Datum: middle of the underside; x right, y back, in mm. 40 a year.
- Carries 100 kg of work at its middle, clamped by M6 and M8 nuts in 8 mm T-slots at 40 pitch.
- Two 15 mm wide rails below, 485 long, middles at x 111, y -85 and 115; M4 at 60 pitch. The front one guides.
- Their carriages, two on each rail and 124 apart, can end up 199 and 323 to the right of the load.
- Screw drive: M5 at x -194, -154 and 368, y -188 and -140.
- Stops: M6 at x -139.2 and 361.2, y 115.
- Switches: M3 at x -117.7 ± 8 and 339.7 ± 8, y -122.5.
- Cable clips: M4 at (-334, 155), (-291, 155), (-286, 35), (365, 155).
- Aprons, screwed from above by M4: y ±219 at x 0, ±190, ±380; x ±394 at y -165, -5, 155.
- Apron supports: M5 at x ±300 and ±324, y -205.5.

Slots above and threads below compete for the same thickness, so I place the slots first. Eight of them, from y -105 to 175, pass either side of both rails, and the front strip stays solid over the screw drive. Every thread then has full metal above it, and a 20 mm plate is enough.

Each slot has a neck 8 mm wide and 4.5 deep, then a 16 mm wide room down to 12 mm. That leaves 8 mm of floor.

With the load 199 mm beyond the carriages, the slotted section (about 273,000 mm⁴) carries 195 N m at under 8 MPa. It sags about 0.22 mm, with the bend between the carriages, before counting the steel rails.

The plate is milled from 6061, 800 x 450 mm, and anodised. Rail seats are 2 mm deep. The front seat has its shoulder at the rear flank and 1 mm of play opposite; the rear seat is loose on both sides, so that its rail can follow. The apron screws are counterbored to lie below the face.

CAD program (build123d, mm):

```python
"""Table."""

from build123d import *

UP = (0, 0, 1)
DOWN = (0, 0, -1)
RIGHT = (1, 0, 0)
ON, UNDER = (Align.CENTER, Align.CENTER, Align.MIN), (Align.CENTER, Align.CENTER, Align.MAX)


def pair(x, y, z):
    return [(-x, y, z), (x, y, z)]


def spots(places, points):
    """Where a pattern falls on each of several places."""
    return [tuple((place * Pos(p)).position) for place in places for p in points]


def row(count, pitch, middle=0):
    return [middle + (k - (count - 1) / 2) * pitch for k in range(count)]


PITCH = {2.5: 0.45, 3: 0.5, 4: 0.7, 5: 0.8, 6: 1, 8: 1.25, 10: 1.5, 12: 1.75, 16: 2}
TAP_DRILL = {2.5: 2.05, 3: 2.5, 4: 3.3, 5: 4.2, 6: 5, 8: 6.8, 10: 8.5, 12: 10.2, 16: 14}
CLEARANCE = {2.5: 2.9, 3: 3.4, 4: 4.5, 5: 5.5, 6: 6.6, 8: 9}
COUNTERBORE = {3: 6, 4: 8, 5: 10, 6: 11, 8: 15}
GRID = 40
GROOVE = 8
LIP = 4.5
RAIL_W = 15
RAIL_PITCH = 60
CARRIAGE_L = 61.4
CARRIAGE_W = 34
SEAT = 2
SEAT_ROOM = 1
SEAT_R = 7.5
SWITCH_LEAD = 3
X_RANGE = (-200, 100)
TABLE_X = -61
X_RAIL_Y, X_CARRIAGE_X, X_RAIL_L = (-85, 115), 62, 485
X_RAIL_MIDDLE = -TABLE_X - sum(X_RANGE) / 2
X_SCREW_Y = -164
X_SHOULDER = X_RAIL_MIDDLE - 255
X_THREAD = 505
HOUSING_SCREW_X = 24
HOUSING_SCREW_Z = (-10, -50)
END_BLOCK_T = 14
BUFFER_D = 15
SWITCH_GAP = 1
SWITCH_SCREWS = pair(8, 19.5, 0)
END_CAP = 11
TABLE_W, TABLE_D, TABLE_T = 800, 450, 20
TEE_Y, TEE_W, TEE_DEEP = row(8, GRID, 35), 16, 12  # slot 8, for M6 and M8 slot nuts
APRON_T = 12
APRON_SCREW_X = row(5, 190)
APRON_SIDE_Y = row(3, 160, -5)
APRON_BOLT_X = 312
APRON_BLOCK, APRON_BLOCK_SCREW_X = (40, 15, 45), 12
APRON_BLOCK_Y = -TABLE_D / 2 + APRON_T + APRON_BLOCK[1] / 2
TABLE_CLIPS = [(-334, 155, 0), (-291, 155, 0), (-286, 35, 0), (365, 155, 0)]  # the leads drop outside the sweep of the saddle that bears the carriages


def facing(way, points):
    return [Location(Plane(origin=p, z_dir=way)) for p in points]


def drill(d, depth, way, points):
    """Plain holes, from points on a face that looks along way."""
    with Locations(*facing(way, points)):
        Cylinder(d / 2, depth, align=UNDER, mode=Mode.SUBTRACT)


def tap(m, depth, way, points):
    """Blind tapped holes, drilled three pitches deeper."""
    drill(m, depth, way, points)
    drill(TAP_DRILL[m], depth + 3 * PITCH[m], way, points)


def counterbore(m, thickness, deep, way, points):
    drill(CLEARANCE[m], thickness, way, points)
    drill(COUNTERBORE[m], deep, way, points)


def span(size, middle=0):
    return middle - size / 2, middle + size / 2


def lane(middle, width, shoulder=0):
    """The flanks of a milled seat. That on the side of shoulder, -1 or 1, locates what lies in it; the others stand clear."""
    low, high = span(width, middle)
    return low - SEAT_ROOM * (shoulder >= 0), high + SEAT_ROOM * (shoulder <= 0)


def rounded(w, h, r, at=(0, 0)):
    with BuildSketch() as shape:
        with Locations(at):
            RectangleRounded(w, h, r)
    return shape.sketch


X_RAIL_HOLES = row(8, RAIL_PITCH)
X_STROKE_END = (X_RANGE[1] - X_RANGE[0]) / 2 + X_CARRIAGE_X + CARRIAGE_L / 2
X_BUFFERS = [(x, X_RAIL_Y[1], SEAT) for x in span(2 * X_STROKE_END + BUFFER_D, X_RAIL_MIDDLE)]
X_SWITCHES = [Location(Plane((x, X_RAIL_Y[0] - CARRIAGE_W / 2 - SWITCH_GAP, 0), x_dir=RIGHT, z_dir=DOWN)) for x in span(2 * (X_STROKE_END - END_CAP - SWITCH_LEAD), X_RAIL_MIDDLE)]
X_LANES, X_LANE_L = [lane(X_RAIL_Y[0], RAIL_W, 1), lane(X_RAIL_Y[1], RAIL_W)], X_RAIL_L + 4 * BUFFER_D


def drive_screws(thread):
    """Where housing and end block are screwed on, across the screw and along it from its shoulder."""
    return [(x, z) for z in (*HOUSING_SCREW_Z, thread + END_BLOCK_T / 2) for x in span(2 * HOUSING_SCREW_X)]


APRON_SCREWS = [(x, y, TABLE_T) for y in span(TABLE_D - APRON_T) for x in APRON_SCREW_X] + [(x, y, TABLE_T) for x in span(TABLE_W - APRON_T) for y in APRON_SIDE_Y]
APRON_BLOCKS = pair(APRON_BOLT_X, APRON_BLOCK_Y, 0)

with BuildPart() as table:
    Box(TABLE_W, TABLE_D, TABLE_T, align=ON)
    with BuildSketch(Plane.YZ):
        with Locations(*[(y, TABLE_T) for y in TEE_Y]):
            Rectangle(GROOVE, 2 * LIP)
        with Locations(*[(y, TABLE_T - (LIP + TEE_DEEP) / 2) for y in TEE_Y]):
            Rectangle(TEE_W, TEE_DEEP - LIP)
    extrude(amount=TABLE_W / 2, both=True, mode=Mode.SUBTRACT)
    counterbore(4, TABLE_T, 5, UP, APRON_SCREWS)
    for low, high in X_LANES:
        extrude(rounded(X_LANE_L, high - low, SEAT_R, (X_RAIL_MIDDLE, (low + high) / 2)), SEAT, mode=Mode.SUBTRACT)
    tap(4, 9, DOWN, [(x + X_RAIL_MIDDLE, y, SEAT) for y in X_RAIL_Y for x in X_RAIL_HOLES] + TABLE_CLIPS)
    tap(6, 10, DOWN, X_BUFFERS)
    tap(3, 9, DOWN, spots(X_SWITCHES, SWITCH_SCREWS))
    tap(5, 12, DOWN, [(X_SHOULDER + z, X_SCREW_Y + x, 0) for x, z in drive_screws(X_THREAD)] + spots(map(Pos, APRON_BLOCKS), pair(APRON_BLOCK_SCREW_X, 0, 0)))

result = table.part
```
